- Stops an inset wardrobe door when it is flush, near its free top corner. The hinges' springs hold the door against it.
- It hangs from the underside of an 18 mm plywood top, which can be drilled to suit.
- Datum: y back from the front of the carcass, z down from that underside. The door's back is at y 16 and its upper edge at z 7, with a 1.5 radius.
- Room behind the door: hangers swing as far forward as y 70.
- Someone pushes the shut door with 150 N; all of it can reach this part.
- A thin slice of it shows through the gap above the door, so it should look neat in white.
- Fitted at home with a cross-head screwdriver.
- Two per wardrobe: 8,000 a year.

At 8,000 a year a small injection moulding pays, and white ABS needs no finish. The stop is a hollow block, 38 x 16 at its base and 16 deep, so it reaches 9 below the door's upper edge, well past the rounded corner.

It is cored from below to an even 2.5 wall, which avoids sink marks. Both the outside and the core widen by 1° towards the open end, so it leaves a simple two-part mould. The lower rim therefore touches the door first, and the block is placed to bring that rim to y 16.

Two countersunk holes, 20 apart, take 3.5 x 15 screws from inside the hollow, where their heads are hidden; 12.5 of each enters the plywood. A 150 N push at the rim gives 150 x 16 / 8 = 300 N of pull, or 150 N a screw.

The model, in CadQuery:

```python
"""Door stop, drawn upside down: its base, which goes against the top, lies on z = 0 and its open end is up.

The origin is the middle of the base, 24.3 back from the front of the carcass; y points back.
"""

import cadquery as cq

STOP_L = 38
STOP_W, STOP_H, STOP_WALL, STOP_PITCH, STOP_DRAFT = 16, 16, 2.5, 20, 1
SCREW_D = 3.5
SCREW_CLEAR = 4
HANDS = (-1, 1)  # left, right


def drafted_block(plane, length, width, radius):
    """Rounded block, STOP_H high, that widens upwards by the draft."""
    return (
        plane.rect(length - 2 * radius, width - 2 * radius)
        .offset2D(radius)
        .extrude(STOP_H, taper=-STOP_DRAFT)
    )


# cored out to an even wall
core = (
    drafted_block(
        cq.Workplane("XY", origin=(0, 0, STOP_WALL)),
        STOP_L - 2 * STOP_WALL,
        STOP_W - 2 * STOP_WALL,
        1.5,
    )
    .faces("<Z")
    .edges()
    .fillet(1)
)

stop = (
    drafted_block(cq.Workplane("XY"), STOP_L, STOP_W, 4)
    .cut(core)
    .copyWorkplane(cq.Workplane("XY", origin=(0, 0, STOP_WALL)))
    .pushPoints([(k * STOP_PITCH / 2, 0) for k in HANDS])
    .cskHole(SCREW_CLEAR, 2 * SCREW_D, 90)
)

result = stop
```
